The front bearing of a motor sits in an aluminium flange that loosens its grip as it warms. Your part keeps the outer ring clamped, hot or cold, and stops the rotor from moving back when a parcel is dropped: reckon with 1.5 kN.

The bearing is 62 mm outside, with its outer ring solid from 52 mm up. Its rear face stands 0.2 mm proud of the flange hub. The flange has M5 threads on a 92 mm circle at 90, 210 and 330 degrees. A shaft collar, 39 mm in diameter, turns at 3,300 rpm inside the clamped ring. All round, the flange wall leaves a 129 mm bore, and the windings start 11 mm behind the bearing's face; screw heads must fit in that too. One per motor, 6,000 a year.

A flat plate does this, so it is blanked from 3 mm S355 in one stroke and zinc plated.

Its outline is a triangle with 11 mm corner radii centred on the three screws. The sides pass 34 mm from the axis, so the plate covers the whole 62 mm ring. The 55 mm bore leaves a bearing face on the solid part of the ring and stays 8 mm clear of the turning collar.

Because the ring stands 0.2 mm proud, the three arms spring as their screws are drawn down, and that keeps the ring clamped when the flange grows.

In a drop the rotor's push first takes load off the flange shoulder in front of the ring, so it does not add to the clamping force: each arm carries about that force or 500 N, whichever is greater. The plate is narrowest beside the bore, 6.5 mm at the middle of each side, and whether it stays flat there is to be tested. With 5 mm screw heads the stack is 8 mm high, within the 11 mm.

CAD program (CadQuery, mm):

```python
"""Bearing retainer."""

import math
import cadquery as cq

FRONT_SHOULDER_D = 55
RETAINER_PCD = 92
RETAINER_T = 3  # its three arms spring by the nip as their screws are drawn down; it is drawn flat
RETAINER_CORNER_R = 11
RETAINER_ANGLES = (90, 210, 330)
THREADS = {4: (0.7, 3.3, 4.5), 5: (0.8, 4.2, 5.5), 8: (1.25, 6.8, 9)}  # pitch, core drill, clearance hole


def polar(radius, angle):
    return radius * math.cos(math.radians(angle)), radius * math.sin(math.radians(angle))


def on_circle(diameter, angles):
    return [polar(diameter / 2, angle) for angle in angles]


RETAINER_SCREWS = on_circle(RETAINER_PCD, RETAINER_ANGLES)

retainer = (
    cq.Workplane("XY")
    .polyline(on_circle(RETAINER_PCD + 4 * RETAINER_CORNER_R, RETAINER_ANGLES))
    .close()
    .extrude(RETAINER_T)
    .edges("|Z")
    .fillet(RETAINER_CORNER_R)
    .faces(">Z")
    .workplane(origin=(0, 0, RETAINER_T))
    .hole(FRONT_SHOULDER_D)
    .pushPoints(RETAINER_SCREWS)
    .hole(THREADS[5][2])
)

result = retainer
```
